Cables enter a robot's forearm through the middle of its roll drive. Something must keep them off the drive's hollow shaft and pulley, which spin at up to 3200 rpm while the cables turn slowly with the forearm.

Measure from the inner end of the steel roll hub, along the axis into the elbow. The hub has a bore of 27.00 mm, 14 deep, that steps down to 24. The spinning bore is 29 mm across, begins at about 12 and ends at 74. Just beyond it the cables bend away.

The leads are drawn through one by one with their plugs on. The largest plug is 18 × 13 mm, and a second one must pass a 5.5 mm lead that already lies there. Your part turns with the hub and must not creep out. It carries no other load. One per robot, 300 a year.

The largest plug measures √(18² + 13²) = 22.2 mm across its corners. A 24 mm bore passes it, leaves about 7 mm beside it for the first lead, and runs on flush from the hub's own 24 mm.

Outside, the tube is 26.8 mm, which leaves 1.1 mm all round to the spinning bore. The 1.4 mm wall is enough for a part without load, so it is turned from aluminium bar.

It is held by a press fit. A band 11 mm long is 27.05 across, 0.05 over the hub's bore. The first 2 mm are slimmer and enter by hand, so the tube starts straight. Only this band needs a close tolerance.

The tube is 90 mm long: 14 in the hub and 76 beyond it. It ends 2 mm past the spinning bore, so no cable rests on that bore's edge. Both ends of the bore are chamfered by 0.5 to spare their jackets.

CAD program (build123d, mm):

```python
"""Roll tube. z = 0 is its end inside the hub, 14 before the hub's inner end; +z runs into the elbow."""

from build123d import *

LEAD = 0.5  # lead-in chamfer
TUBE_4 = (27, 24)
TUBE_4_LONG, TUBE_4_GRIP, TUBE_PRESS = 90, 14, 0.05  # the roll tube's length, that in the hub, and its interference


def chamfered(profile):
    """A turned profile of (radius, z), anticlockwise, with a lead-in on each square outside corner."""
    out = []
    for a, b, c in zip(profile[-1:] + profile, profile, profile[1:] + profile[:1]):
        into, away = Vector(b[:2]) - Vector(a[:2]), Vector(c[:2]) - Vector(b[:2])
        if b[0] > 0 and into.normalized().cross(away.normalized()).Z > 0.99:
            out += [tuple(Vector(b) - into.normalized() * LEAD)[:2], tuple(Vector(b) + away.normalized() * LEAD)[:2]]
        else:
            out.append(b)
    return out


def machine(features):
    """Cuts holes and seats from the piece that is being built."""
    add([solid for feature in features for solid in feature.solids()], mode=Mode.SUBTRACT)


TUBE_4_FREE, TUBE_4_SEAT = TUBE_4[0] / 2 - 0.1, (TUBE_4[0] + TUBE_PRESS) / 2
TUBE_4_PROFILE = [(TUBE_4[1] / 2, 0), (TUBE_4_FREE, 0), (TUBE_4_FREE, 2), (TUBE_4_SEAT, 3), (TUBE_4_SEAT, TUBE_4_GRIP), (TUBE_4_FREE, TUBE_4_GRIP + 1),
                  (TUBE_4_FREE, TUBE_4_LONG), (TUBE_4[1] / 2, TUBE_4_LONG)]
profile = TUBE_4_PROFILE
holes = ()

with BuildPart() as piece:
    with BuildSketch(Plane.XZ):
        with BuildLine():
            points = chamfered(profile)
            for a, b in zip(points[-1:] + points, points):
                RadiusArc(a[:2], b[:2], -b[2]) if b[2:] else Line(a[:2], b)
        make_face()
    revolve(axis=Axis.Z)
    if holes:
        machine(holes)

result = piece.part
```
